Lift the head of a cut-off saw whenever the user lets go. The spring sits round the pivot axis, which is the datum.

The head swings 58 degrees. Its weight asks 3.2 Nm when raised, about 12 Nm half way and 17.3 Nm when lowered; friction adds 3.4 Nm. The user, gripping 0.42 m from the axis, should never need more than 40 N to lower it.

A 25 mm sleeve runs through the middle, in a fork 88 mm wide. One end bears in a notch of the fixed bracket, whose web stands 23 to 27 mm in front of the axis. The notch is 35 mm to the wheel side of the fork's middle, its floor 27.5 mm below the axis. The other end enters an 8 mm hole in the arm, 70 mm from the axis, 17 mm above it with the head down, and 34 mm to the other side. Grit and damp. 60,000 a year.

The torque must stay above weight plus friction: 6.6 Nm raised, about 15.4 half way and 20.7 lowered. The 40 N limit caps it at 17.3 + 16.8 - 3.4 = 30.7 Nm lowered.

A coil of 6.5 mm wire on a 35 mm mean diameter, with 10.3 turns, gives about 0.27 Nm per degree with its legs. It is wound with 42 degrees of preload, of which I expect about 6 to go as it settles on the sleeve. That leaves 9.8 Nm raised and 25.6 Nm lowered. The bending stress is then 32 x 25,600 / (π x 6.5³) = 950 MPa. So it is EN 10270-1 DH wire, stress relieved, shot peened and phosphated, and each spring's torque is tested within 10%.

The pitch is 6.7 mm, so neighbouring turns barely clear, and the legs leave 69 mm apart to meet notch and hole. The short leg is 42 mm and the long one 80 mm, both straight. The shape is drawn as fitted, with the head raised. Lowering winds the coil tighter, and its bore still clears the sleeve.

The part in CadQuery (millimetres):

```python
"""Return spring. Wound from -x toward -z; the short leg comes in along -y.

z is the pivot axis and points to the wheel side; z = 0 is the middle of the short leg,
35 mm from the fork's middle. As fitted, +x points up, leaning 13 degrees to the front.
"""

import cadquery as cq

COIL_R = 17.5
COIL_WIRE = 6.5
COIL_PITCH = 6.7
COIL_TURNS = 10
COIL_LEGS = (42, 80)
COIL_DIP = 13
SWING = 58
COIL_WRAP = 360 * COIL_TURNS + 180 - SWING - COIL_DIP


def disc(r, at, normal):
    return cq.Face.makeFromWires(cq.Wire.makeCircle(r, at, normal))


coil = cq.Wire.makeHelix(
    COIL_PITCH,
    COIL_PITCH * COIL_WRAP / 360,
    COIL_R,
    dir=cq.Vector(0, 0, -1),
    lefthand=True,
)
ends = [disc(COIL_WIRE / 2, coil.positionAt(k), coil.tangentAt(k)) for k in (0, 1)]

spring = cq.Workplane(obj=ends[0].outerWire()).toPending().sweep(coil, isFrenet=True)
for k, length in enumerate((-COIL_LEGS[0], COIL_LEGS[1])):
    tangent = coil.tangentAt(k)
    along = cq.Vector(tangent.x, tangent.y, 0).normalized()
    spring = spring.union(
        cq.Workplane(obj=cq.Solid.extrudeLinear(ends[k], along * length))
    )

result = spring
```
